Across the front of a drone's battery box, this wall stops roof and floor, 65 mm apart, from shifting sideways against each other under 75 N. The posts at its ends leave 102.5 mm between them; measured from the middle, the 2 mm roof has slots 30 mm to each side and the 3 mm floor has one at the centre, each 2.2 mm wide and 14.6 mm long between round ends. On both sides of the middle a battery lead with a 27 x 13 mm plug has to pass, on the floor or above it, whenever packs are changed. The aircraft flies indoors, and three walls a year are needed.

The plugs need the lower corners open, and the slots sit two above and one below, so the wall becomes a T. A bar 100 mm wide and 16 mm high lies under the roof, and a 22 mm stem runs down to the floor. Beside the stem stays an opening 40 mm wide and 49 mm high, ample for the plug.

The stem bends under the side load: 75 × 49 / (2 × 22² / 6) = 23 MPa where it meets the bar. Routed phenolic laminate, 2 mm thick, bears that, and 8 mm radii ease the corners.

The tabs are 14.4 mm long with 0.8 mm lead-ins, and all three are set in epoxy when the box is put together. Dry, the single lower one would take all 75 N on 1.2 mm of straight flank, about 31 MPa on average, but the slot's round end would meet only the flank's two edges, and only after 0.56 mm of play. With the same play at the roof, roof and floor could shift 1.1 mm either way before the wall held them. The epoxy fills this play, and the lower tab's two faces, 56 mm² in all, carry the 75 N at 1.3 MPa in shear. The tabs are roughened and the slots degreased first, and the box is squared and its posts screwed tight before the epoxy sets. After that the box no longer comes apart: a damaged wall has to be cut out and its tabs warmed loose. Round reliefs beside the tabs' roots clear the cutter's radius, so that the edges seat on roof and floor. At the stem's foot they leave a tip only 0.6 mm wide on each side. As the side load tips the wall, one of these presses on the floor with up to 75 × 65 / 61 = 80 N, or 67 MPa, more than a dry tab's average. The laminate bears well over 100 MPa on edge, but so thin a tip chips easily and needs care in routing and fitting.

The part in build123d (millimetres):

```python
"""Front wall. A T that braces the box; each pack's plug passes beside its stem, on the floor or above it. Drawn lying flat, with the roof toward +y and the origin at mid-height."""

from build123d import *

PLATE = 2
OUTLINE_R = 8
CARRIER_HEIGHT = 65
FRONT_WALL, FRONT_TABS, FRONT_BAR, FRONT_STEM = 100, 60, 16, 22
TAB = 14.4  # set in epoxy, which fills the play in the slots
TAB_RELIEF = 1.6
TAB_LEAD_IN = 0.8
SIDES = (1, -1)


def both(x, y=0):
    return [(side * x, y) for side in SIDES]


def wall_tabs(places):
    """Tabs (x, side) on a wall's upper or lower edge: each with a lead-in, and a round relief beside its root for the cutter."""
    with BuildSketch() as tab:
        Rectangle(TAB, 2 * PLATE)
        chamfer(tab.vertices(), TAB_LEAD_IN)
    with BuildSketch() as tabs:
        with Locations(*[(x, side * CARRIER_HEIGHT / 2) for x, side in places]):
            add(tab.sketch)
    with BuildSketch() as reliefs:
        with Locations(*[(x, side * CARRIER_HEIGHT / 2) for x, side in places]), GridLocations(TAB + 2 * TAB_RELIEF, 0, 2, 1):
            Circle(TAB_RELIEF)
    return tabs.sketch, reliefs.sketch


tabs, reliefs = wall_tabs([*both(FRONT_TABS / 2, 1), (0, -1)])
with BuildPart() as wall:
    with BuildSketch() as face:
        Rectangle(FRONT_STEM, CARRIER_HEIGHT)
        with Locations((0, CARRIER_HEIGHT / 2)):
            Rectangle(FRONT_WALL, FRONT_BAR, align=(Align.CENTER, Align.MAX))
        fillet(face.vertices().group_by(Axis.Y)[1], OUTLINE_R)
        add(tabs)
        add(reliefs, mode=Mode.SUBTRACT)
    extrude(amount=PLATE)

result = wall.part
```
